Landing foot for the rear left and front right arms of a quadcopter; 6,000 a year. It also shields the arm's tip when the craft hits something.

Datum: the motor's axis and the ground, for the rear left arm, x toward the tail, y to the right.
- The arm's underside is 10 mm above ground; the arm is 5 mm thick.
- Its tip has corners at (-8.3, -6.6), (-2.8, -14.7), (16.7, -12.9), (16.7, -4.4) and (10, 7.6).
- Two of the motor's M3 screws are yours to use, at (11.2, -1.2) and (-1.2, -11.2). They are 10 mm long and need 3 mm of thread above the arm. Heads are 5.7 mm across.
- A 1.5 mm hexagon key must reach a screw on the motor's axis from below.

A 9 g landing of the 0.86 kg craft puts 19 N on each foot. Expect stones, grass and cartwheels.

Repeated knocks call for something that bends and returns, so the foot is TPU, injection moulded.

The screw length sets the floor: 10 mm less 5 mm of arm and 3 mm of thread leaves 2 mm under the arm. Below it, 6 mm wells let the heads in from the ground side. The wells taper slightly to leave the mould.

Round the outer tip a wall about 1.5 mm thick stands up beside the arm, with 0.15 mm of play. It rises to 16.3 mm above ground at the outer end, and to 14 mm further in. The inner edge stops 2.2 mm short of the motor's axis, which leaves room for the key.

The body widens from the sole to a crease at 8.5 mm. The sole is stepped, so the foot stands on its outer end. A 5 mm deep pocket from above removes the thickest lump, which would otherwise sink as it cools.

CAD program (build123d, mm):

```python
"""Foot B."""

import math
from build123d import *

DIAGONAL, MOTOR_X = 230, 72
REACH = DIAGONAL / 2
MOTOR_Y = math.sqrt(REACH**2 - MOTOR_X**2)
ARM_ANGLE = math.degrees(math.atan2(MOTOR_Y, MOTOR_X))
BOTTOM_T = 2.5
BOTTOM_Z = 7.5
ARM_Z = BOTTOM_Z + BOTTOM_T
M3_CLEAR = 3.2
CORNER_R, NOOK_R = 0.8, 1.3  # defaults of rounded(), for outside and inside corners; this foot's outlines are all drawn sharp
DRAFT = 1
MOTOR_PITCH = 16


def polar(r, angle):
    return r * math.cos(math.radians(angle)), r * math.sin(math.radians(angle))


MOTOR_HOLES = [polar(MOTOR_PITCH / math.sqrt(2), ARM_ANGLE + a) for a in (-45, 45, 135, 225)]  # the first two hold the foot
ARM_PAD = [(-14.4, -8.8), (-14.8, -0.5), (-11.5, 4.3), (-8.3, 6.6), (-2.8, 14.7), (16.7, 12.9), (16.7, 4.4), (10, -7.6), (6, -8.3), (3.6, -14.4), (-1, -14.8)]
FOOT_OUTLINE = [(-9.8, 7.6), (-3.7, 16.5), (18.4, 14.5), (18.4, 4), (12.4, -6.6), (9, -6.2), (1.6, 1.6)]  # it leaves the shaft's screw free for a key
FOOT_SOLE = [(-5.8, 11.3), (-3.1, 14.9), (15, 10.2), (14.6, 5.6), (10.2, -1.2), (7.5, 0), (2.5, 6)]
FOOT_CREASE, FOOT_LOW, FOOT_TOP, FOOT_STEP_X, FOOT_FLOOR, FOOT_PLAY, HEAD_ROOM = 8.5, 14, 16.3, 2, 2, 0.15, 6
FOOT_CHANNEL, FOOT_POCKET = [(-12, -1), (-12, 1.4), (2.6, 1.4), (3.1, 3.4), (10.2, 3.4), (11.6, -1)], [(3.8, 11.6), (14.5, 10.4), (14.5, 6.2), (7.2, 5.6), (5.6, 3.4), (3.8, 5.8)]


def rounded(points, outer=CORNER_R, inner=NOOK_R):
    """A polygon whose outside corners have one radius and whose inside corners another."""
    pts = [Vector(p) for p in points]
    if sum(a.cross(b).Z for a, b in zip(pts, pts[1:] + pts[:1])) < 0:
        pts.reverse()
    corners = []
    for before, at, after in zip(pts[-1:] + pts[:-1], pts, pts[1:] + pts[:1]):
        u, v = (at - before).normalized(), (after - at).normalized()
        turn = math.atan2(u.cross(v).Z, u.dot(v))
        if abs(turn) > 1e-6:
            run = (outer if turn > 0 else inner) * math.tan(abs(turn) / 2) * (abs(turn) > 0.1)
            corners.append((at - u * run, u, at + v * run))
    edges = []
    for (start, way, end), (following, _, _) in zip(corners, corners[1:] + corners[:1]):
        if start != end:
            edges.append(Edge.make_tangent_arc(start, way, end))
        edges.append(Edge.make_line(end, following))
    return Face(Wire(edges))


def sharp(points):
    return rounded(points, 0, 0)


def drill_through(places, d):
    with Locations(*places):
        Cylinder(d / 2, 200, mode=Mode.SUBTRACT)


def upright(points):
    """A side view (x, z), ready to extrude across."""
    return Plane.XZ * sharp(points)


UP = (Align.CENTER, Align.CENTER, Align.MIN)


def make_foot_a():
    """For the rear right and the front left motor. It wraps the arm's tip and takes the two outer motor screws."""
    with BuildPart() as foot:
        loft([sharp(FOOT_SOLE), Pos(0, 0, FOOT_CREASE) * sharp(FOOT_OUTLINE)], ruled=True)
        extrude(Pos(0, 0, FOOT_CREASE) * sharp(FOOT_OUTLINE), FOOT_TOP - FOOT_CREASE, taper=DRAFT)
        tip = offset(sharp(ARM_PAD), FOOT_PLAY, kind=Kind.INTERSECTION, mode=Mode.PRIVATE)
        extrude(Pos(0, 0, ARM_Z) * tip, FOOT_TOP, taper=-DRAFT, mode=Mode.SUBTRACT)
        with Locations((FOOT_STEP_X - 20, 20, FOOT_LOW)):
            Box(40, 40, FOOT_TOP, align=UP, mode=Mode.SUBTRACT)
        extrude(upright(FOOT_CHANNEL), 30, both=True, mode=Mode.SUBTRACT)
        with Locations(*MOTOR_HOLES[:2]):
            Cone(HEAD_ROOM / 2 + 0.1, HEAD_ROOM / 2, ARM_Z - FOOT_FLOOR, align=UP, mode=Mode.SUBTRACT)
        drill_through(MOTOR_HOLES[:2], M3_CLEAR)
        extrude(Pos(0, 0, ARM_Z) * sharp(FOOT_POCKET), -5, taper=3, mode=Mode.SUBTRACT)
    return foot.part


piece = make_foot_a()
plane = Plane.XZ

with BuildPart() as other_hand:
    add(mirror(piece, plane, mode=Mode.PRIVATE))

result = other_hand.part
```
